This is the body of a shielded RJ45 plug, 600,000 a year, V-0, for -30 to +60 °C. In mm, with y back and z up from the contact face, its front at y 0.5 stops in a jack of 11.9 x 6.8, at most 2.34 may reach further forward, and its latch, 6.1 wide, then 3.25, catches 5.89 behind the stop on ledges whose edge is at z 8.4, holding 50 N for 500 matings. It seats eight 0.46 contact blades at 1.02 pitch (heads at z 0.95, legs alternately at y 0.55 to 2.6 and 1.85 to 3.6) over 0.56 wires at z 2.75 and 3.85, an 8.6 x 2.5 wire guide, its upper -x corner cut 0.8, from y 4.3, a 0.25 sleeve, 11.68 x 6.6, with 1.6 tabs entering at x ±3.6, y 5.8, and two prongs 8.7 across with 0.5 hooks at y 8.

One piece must be both spring and body, so I mould it in clear V-0 polycarbonate, which also shows the wire ends.

The latch shoulders overlap the ledges by 0.91 mm. To spread that bend, the 1 mm leaf springs from the nose's front wall, 2.2 mm ahead of the stop, and turns back round R0.45 over a trough. A heel at z 7.8 lands on the sleeve just after release and limits the bend. The shoulders lean 15° so that they swing up past the ledges.

The blades' slits start 0.5 mm wide to guide the faces; their ends hold the blades. The fins between contacts stop 0.1 mm short of the underside, so that they fill. The pocket copies the wire guide's cut corner; the bores are 0.62 mm.

The sides are set in for the sleeve, with pockets for its tabs. Windows at y 6.9 to 8.1 take the hooks. Long faces have 0.5° of draft, except the bores: over their 3.8 mm it would narrow them to 0.55 mm, less than the wires.

The part in FreeCAD (millimetres):

```python
"""Housing."""

import FreeCAD as App
import Part
from FreeCAD import Vector
from math import cos, radians, sin, tan

WIDTH = 11.68
HEIGHT = 6.6
PITCH = 1.02
LATCH_W, TAIL_W, SHOULDER_BACK, NOSE_AHEAD = 6.1, 3.25, 5.89, 2.2
CATCH_Z = 8.4  # the edge of the jack's catch, which the shoulders stand behind
SLOT_W = 0.56
AXIS_Z = HEIGHT / 2
DRAFT, GAP = 0.5, 0.1
SHEET, BEND_R = 0.25, 0.25
LENGTH = 12.5
FLANK_Y, ROOF_Y, FLAP_Y = 0.8, 3.9, 6.2  # front edges of the sleeve's sides, top and underside
FLANK_Z = 5.2
RELIEF_W = 0.6
TAB_X, TAB_W, TAB_Z = 3.6, 1.6, 1.3  # two tabs fold up into the housing
OPEN_TAB = TAB_Z + GAP
CHIN_Y, BROW_Y = -0.2, 0.5
NOSE_Y, SHOULDER_Y = BROW_Y - NOSE_AHEAD, BROW_Y + SHOULDER_BACK  # the brow's front, beside the nose, meets the jack's stop
NOSE_Z, NOSE_TOP, NOSE_LEAD = 4.6, 8, 0.5
NOTCH_W, NOTCH_Y, NOTCH_DEPTH = 3.9, 0.7, 0.1
ROOT_Y, LATCH_ANGLE, LATCH_L, SHOULDER_LEAN = 2, 17.5, 15.8, 15
LEAF_T, LEAF_L = 1, 1.4
FOOT_R, TROUGH_Z = 0.45, 6.1  # the latch springs from the nose's front wall, over a trough in the body
HEEL_Z = 7.8  # its heel lands on the shell just after the shoulders clear the catch, so that it can't be overbent
RIB_FROM, RIB_FULL, RIB_H, TAIL_FROM, TAIL_T = 2.9, 4.1, 0.3, 7.3, 1.25
MOUTH_Y, MOUTH_Z = 0.1, 2.2  # where the jack's wires enter the comb
FIN_Z, FIN_R, COMB_Z, COMB_END = 0.1, 0.7, 0.95, 3.95  # the thin fins are low and stop short of the underside, so that they fill
ROOM_W, ROOM_H, ROOM_Z, ROOM_Y, ROOM_LEAD = 8.9, 3.6, 3.1, 7, 0.25
POCKET_END = 5.8  # a funnel leads the load bar from the room into its pocket
BORE_D, BORE_Y, LEAD, ROWS_Z = 0.62, 0.5, 0.15, (2.75, 3.85)  # two staggered rows, each bore with a lead-in
WINDOW_Y, WINDOW_END = 6.9, 8.1  # the boot's hooks catch in them
LEGS = ((0.55, 2.6), (1.85, 3.6))  # short and long blades' legs, front to back: wide for the current, staggered so that the walls between them fill
LEGS_Y, LEGS_L = [(front + back) / 2 for front, back in LEGS], [back - front for front, back in LEGS]
SLIT_W, BARB, BITE = 0.5, 0.12, 0.08  # the slit only guides the leg's faces; each barb bites into one of its ends
BAR_W = 8.6
BAR_H = 2.5
BAR_Y = 4.3
KEY = 0.8
PINS = [((k - 3.5) * PITCH, ROWS_Z[k % 2]) for k in range(8)]
PRONG_X = ROOM_W / 2 - GAP


def latch_point(along, above=0):
    """The point along the latch from its root, and above its top face."""
    a = radians(LATCH_ANGLE)
    return Vector(0, ROOT_Y + along * cos(a) - above * sin(a), NOSE_TOP + along * sin(a) + above * cos(a))


def latch_underside():
    """The foot, the knee, the leaf's end, the heel, the tail's start and its tip."""
    return [Vector(0, NOSE_Y + LEAF_T, NOSE_TOP - LEAF_T), latch_point(0, -LEAF_T), latch_point(LEAF_L, -LEAF_T),
            Vector(0, SHOULDER_Y, HEEL_Z), latch_point(TAIL_FROM, RIB_H - TAIL_T), latch_point(LATCH_L, RIB_H - LEAF_T)]


def outline(*corners):
    """The wire of the polygon through these (point, radius) corners, sharp where the radius is 0."""
    starts, ends, arcs = [], [], []
    for i, (point, radius) in enumerate(corners):
        if not radius:
            starts.append(point)
            ends.append(point)
            arcs.append(None)
            continue
        back = (corners[i - 1][0] - point).normalize()
        ahead = (corners[(i + 1) % len(corners)][0] - point).normalize()
        half = back.getAngle(ahead) / 2
        start = point + back * (radius / tan(half))
        end = point + ahead * (radius / tan(half))
        middle = point + (back + ahead).normalize() * (radius / sin(half) - radius)
        starts.append(start)
        ends.append(end)
        arcs.append(Part.Arc(start, middle, end).toShape())
    edges = []
    for i, arc in enumerate(arcs):
        edges.append(Part.LineSegment(ends[i - 1], starts[i]).toShape())
        if arc:
            edges.append(arc)
    return Part.Wire(edges)


def slab(width, *corners):
    """A plate with this outline in the YZ plane, its width centred on that plane."""
    face = Part.Face(outline(*corners))
    return face.translated(Vector(-width / 2, 0, 0)).extrude(Vector(width, 0, 0))


def drafted_block(centre, w, h, length, turn=90):
    """A block that narrows from a rectangle about centre: upwards, or with turn 180 to the front, or with -90 downwards."""
    inset = length * tan(radians(DRAFT))
    block = Part.makeWedge(-w / 2, 0, -h / 2, inset - h / 2, inset - w / 2,
                           w / 2, length, h / 2, h / 2 - inset, w / 2 - inset)
    return block.rotated(Vector(0, 0, 0), Vector(1, 0, 0), turn).translated(centre)


def bar_section(play=0):
    """The load bar's outline, or with play its pocket's."""
    w, h = BAR_W + 2 * play, BAR_H + 2 * play
    bottom, top = AXIS_Z - h / 2, AXIS_Z + h / 2
    return outline((Vector(-w / 2, POCKET_END, bottom), 0.2), (Vector(w / 2, POCKET_END, bottom), 0.2),
                   (Vector(w / 2, POCKET_END, top), 0.2), (Vector(-w / 2 + KEY, POCKET_END, top), 0),
                   (Vector(-w / 2, POCKET_END, top - KEY), 0))


def housing_room():
    """The room in which the cores fan out, the funnel, the load bar's pocket, eight bores, and the trough under the latch."""
    narrowing = 2 * (LENGTH - ROOM_LEAD - ROOM_Y) * tan(radians(DRAFT))
    sections = [
        outline((Vector(-w / 2, y, z - h / 2), 0.2), (Vector(w / 2, y, z - h / 2), 0.2),
                (Vector(w / 2, y, z + h / 2), 0.2), (Vector(-w / 2, y, z + h / 2), 0.2))
        for y, z, w, h in ((LENGTH, ROOM_Z, ROOM_W + 2 * ROOM_LEAD, ROOM_H + GAP), (LENGTH - ROOM_LEAD, ROOM_Z, ROOM_W, ROOM_H),
                           (ROOM_Y, ROOM_Z, ROOM_W - narrowing, ROOM_H - narrowing), (POCKET_END, AXIS_Z, BAR_W + 2 * GAP, BAR_H + 2 * GAP))
    ]
    room = Part.makeLoft(sections, True, True)
    parts = [Part.Face(bar_section(GAP)).extrude(Vector(0, BAR_Y - POCKET_END, 0))]
    front = Vector(0, -1, 0)
    lead_r = BORE_D / 2 + LEAD
    for x, z in PINS:
        start = Vector(x, BAR_Y, z)
        parts.append(Part.makeCone(lead_r, lead_r - 2 * LEAD * tan(radians(30)), 2 * LEAD, start, front))
        parts.append(Part.makeCylinder(BORE_D / 2, BAR_Y - BORE_Y, start, front))
    # the trough widens to the back
    spread = 2 * (LENGTH - BROW_Y) * tan(radians(DRAFT))
    parts.append(drafted_block(Vector(0, LENGTH, (TROUGH_Z + HEIGHT + GAP) / 2),
                               LATCH_W + spread, HEIGHT - TROUGH_Z + GAP + spread, LENGTH - BROW_Y, 180))
    return room.multiFuse(parts)


def latch():
    """The nose, the wide leaf that ends in the two shoulders, and the tail."""
    foot, knee, leaf_end, heel, tail_start, tip = latch_underside()
    lean = radians(SHOULDER_LEAN)  # it leans, to swing up past the catch
    shoulder = latch_point(((SHOULDER_Y - ROOT_Y) * cos(lean) + (CATCH_Z - NOSE_TOP) * sin(lean)) / cos(radians(LATCH_ANGLE) - lean))

    spring = slab(
        LATCH_W,
        (Vector(0, NOSE_Y, NOSE_Z), FOOT_R),
        (Vector(0, BROW_Y, NOSE_Z), 0),
        (Vector(0, BROW_Y, TROUGH_Z), 0),
        (Vector(0, foot.y, TROUGH_Z), FOOT_R),
        (foot, FOOT_R),
        (knee, 3),
        (leaf_end, 3),
        (heel, 0),
        (Vector(0, SHOULDER_Y, CATCH_Z), 0),
        (shoulder, 0),
        (latch_point(0), 3),
        (Vector(0, NOSE_Y, NOSE_TOP), FOOT_R),
    )

    floor, above = NOSE_TOP - NOTCH_DEPTH, NOSE_TOP + NOTCH_DEPTH
    notch = slab(NOTCH_W, (Vector(0, NOSE_Y, floor), 0), (Vector(0, NOTCH_Y, floor), 1.5),
                 (Vector(0, ROOT_Y, above), 0), (Vector(0, NOSE_Y, above), 0))
    spring = spring.cut(notch)

    # lead-in to the jack's keyway
    corner = Vector(LATCH_W / 2, NOSE_Y, 0)
    triangle = Part.makePolygon([corner - Vector(NOSE_LEAD, 0, 0), corner, corner + Vector(0, NOSE_LEAD, 0),
                                 corner - Vector(NOSE_LEAD, 0, 0)])
    lead_in = Part.Face(triangle).extrude(Vector(0, 0, NOSE_TOP))
    spring = spring.cut(lead_in).cut(lead_in.mirror(Vector(0, 0, 0), Vector(1, 0, 0)))

    tail = slab(TAIL_W, (latch_point(RIB_FROM), 0), (heel, 0), (tail_start, 8), (tip, 0.3),
                (latch_point(LATCH_L, RIB_H), 0.3), (latch_point(RIB_FULL, RIB_H), 0))
    return spring.fuse(tail)


seat_w = WIDTH - 2 * SHEET - GAP

# brow, which stops the plug in the jack
housing = Part.makeBox(WIDTH, ROOF_Y - BROW_Y, HEIGHT - FLANK_Z, Vector(-WIDTH / 2, BROW_Y, FLANK_Z))
top_sides = [e for e in housing.Edges
             if e.CenterOfMass.z > HEIGHT - 1e-6 and abs(e.CenterOfMass.x) > WIDTH / 2 - 1e-6]
housing = housing.makeFillet(BEND_R + SHEET, top_sides)
front_edges = [e for e in housing.Edges
               if e.CenterOfMass.y < BROW_Y + 1e-6 and e.CenterOfMass.z > FLANK_Z + 1e-6]
housing = housing.makeFillet(0.3, front_edges)

# chin, which carries the comb
chin = drafted_block(Vector(0, (CHIN_Y + FLANK_Y) / 2, FLANK_Z), WIDTH, FLANK_Y - CHIN_Y, FLANK_Z, -90)
chin_r = 0.3
foot_r = chin_r - FLANK_Z * tan(radians(DRAFT))
origin, up = Vector(0, 0, 0), Vector(0, 0, 1)
for side, turn in ((1, -90), (-1, 180)):
    axis = Vector(side * (WIDTH / 2 - chin_r), CHIN_Y + chin_r, 0)
    square = Part.makeBox(1, 1, FLANK_Z).rotated(origin, up, turn).translated(axis)
    rounded = Part.makeCone(foot_r, chin_r, FLANK_Z, origin, up, 90).rotated(origin, up, turn).translated(axis)
    chin = chin.cut(square).fuse(rounded)
chin = chin.removeSplitter()
chin = chin.makeFillet(0.2, [e for e in chin.Edges
                             if e.CenterOfMass.z < 1e-6 and e.CenterOfMass.y < FLANK_Y - 0.2])
housing = housing.fuse(chin)

# seat for the shell
seat = drafted_block(Vector(0, (FLANK_Y / 2 + LENGTH) / 2, FLANK_Z), seat_w, LENGTH - FLANK_Y / 2, FLANK_Z, -90)
housing = housing.fuse(seat).cut(
    Part.makeBox(WIDTH, LENGTH, SHEET, Vector(-WIDTH / 2, FLAP_Y - RELIEF_W, 0))
)
fall = (LENGTH - ROOF_Y) * tan(radians(DRAFT))
roof = slab(seat_w, (Vector(0, ROOF_Y, FLANK_Z), 0), (Vector(0, LENGTH, FLANK_Z), 0),
            (Vector(0, LENGTH, HEIGHT - SHEET - fall), 0), (Vector(0, ROOF_Y, HEIGHT - SHEET), 0))
housing = housing.fuse(roof).removeSplitter()
bends = [e for e in housing.Edges
         if FLAP_Y + 1 < e.CenterOfMass.y < LENGTH - 1
         and (e.CenterOfMass.z < SHEET + 1e-6 or e.CenterOfMass.z > HEIGHT - SHEET - fall)]
housing = housing.makeFillet(BEND_R, bends)
housing = housing.cut(housing_room()).fuse(latch())

# comb for the jack's wires, its fins rounded in front, and a slit up to each bore
for end, depth in ((COMB_END, COMB_Z), (MOUTH_Y, MOUTH_Z)):
    housing = housing.cut([
        drafted_block(Vector(x, (NOSE_Y + end) / 2, 0), SLOT_W, end - NOSE_Y, depth) for x, _ in PINS
    ])
back = COMB_END - GAP
fins = slab(2 * PINS[-1][0], (Vector(0, back, 0), 0), (Vector(0, back, FIN_Z), 0), (Vector(0, CHIN_Y, FIN_Z), FIN_R),
            (Vector(0, CHIN_Y, MOUTH_Z), 0), (Vector(0, NOSE_Y, MOUTH_Z), 0), (Vector(0, NOSE_Y, 0), 0))
housing = housing.cut(fins)
for row, row_z in enumerate(ROWS_Z):
    housing = housing.cut([
        drafted_block(Vector(x, LEGS_Y[row], COMB_Z), SLIT_W, LEGS_L[row] + 2 * (BARB - BITE), row_z - COMB_Z)
        for x, _ in PINS[row::2]
    ])

# pockets for the shell's tabs, and windows for the boot's hooks
tab_y = FLAP_Y - BEND_R / 2 - OPEN_TAB / 2
housing = housing.cut([
    drafted_block(Vector(x, tab_y, 0), TAB_W + 2 * GAP, OPEN_TAB, TAB_Z + GAP) for x in (-TAB_X, TAB_X)
])
window_x, window_y = PRONG_X - GAP + 1, (WINDOW_Y + WINDOW_END) / 2
housing = housing.cut([
    drafted_block(Vector(x, window_y, 0), 2, WINDOW_END - WINDOW_Y, ROOM_Z + ROOM_H / 2) for x in (-window_x, window_x)
])

result = housing.removeSplitter()
Part.show(result)
```
